A nut must set the preload of two angular contact bearings on a robot's hollow tool shaft. From the bearings' rear face backwards, the shaft carries an M50x1.5 thread from 2.65 to 9 mm; behind it is a gear 48 mm across its tips, starting at 20 mm, over which the nut has to pass. The inner rings are 54.8 mm across at the shoulder and the outer ones begin at about 60. A fixed ring with a 61 mm bore covers the first 5 mm, and its screw heads reach back to 9 mm. The nut turns with the shaft at up to about 100 rpm in grease and is tightened by hand at assembly. The bearings are a pair matched for light preload, which is reached when their inner rings are drawn together. 500 a year are needed.

An M50x1.5 nut has a core of about 48.4 mm, so it slips over the 48 mm gear and then screws on. I turn it from hollow C45 bar, thread it and blacken it.

Only the inner rings may be pressed. The front 2 mm are therefore reduced to 54.6 mm, just inside the inner ring's shoulder. The body behind is 59 mm across, which leaves 1 mm to the fixed ring.

The nut is 14 mm long, though the shaft's thread is much shorter. The extra length brings the spanner holes out behind the fixed ring. There are four, 4 mm across and 2.5 deep, centred 10.5 mm back, so a pin spanner reaches them with the ring in place. The ring's screw heads end only 1.5 mm ahead of the holes' centres, so the spanner has to be less than 3 mm thick, or ground back on that side. The thread engages over about 5 mm, or three and a half turns, which is enough for a light preload. Nothing in the nut's shape locks it, so thread locker goes on the clean, dry thread before it is tightened.

The model, in CadQuery:

```python
"""Bearing nut. Z runs forwards along the shaft's axis, and the bearings' rear face is at z = 140."""

import cadquery as cq

LEAD = 0.5  # lead-in of seats and spigots

PAIR_X = (140, 154)  # the flange shaft's two bearings, back to back; the nut closes their preload
SHAFT_THREAD = (50, 1.5)
BEARING_NUT = [(SHAFT_THREAD[0] / 2, 126), (29.5 - LEAD, 126), (29.5, 126 + LEAD), (29.5, PAIR_X[0] - 2),
               (27.3, PAIR_X[0] - 2), (27.3, PAIR_X[0]), (SHAFT_THREAD[0] / 2, PAIR_X[0])]
SPANNER_HOLES = (4, 2.5)  # diameter, depth

d, depth = SPANNER_HOLES
drill = (
    cq.Workplane("XZ", origin=(29.5, 0, 129.5))
    .polyline([(0, 0), (0, d / 2), (-depth, d / 2), (-depth - 0.3 * d, 0)])
    .close()
    .revolve(360, (0, 0), (1, 0))
)

nut = cq.Workplane("XZ").polyline(BEARING_NUT).close().revolve(360, (0, 0), (0, 1))
for angle in (0, 90, 180, 270):
    nut = nut.cut(drill.rotate((0, 0, 0), (0, 0, 1), angle))

result = nut
```
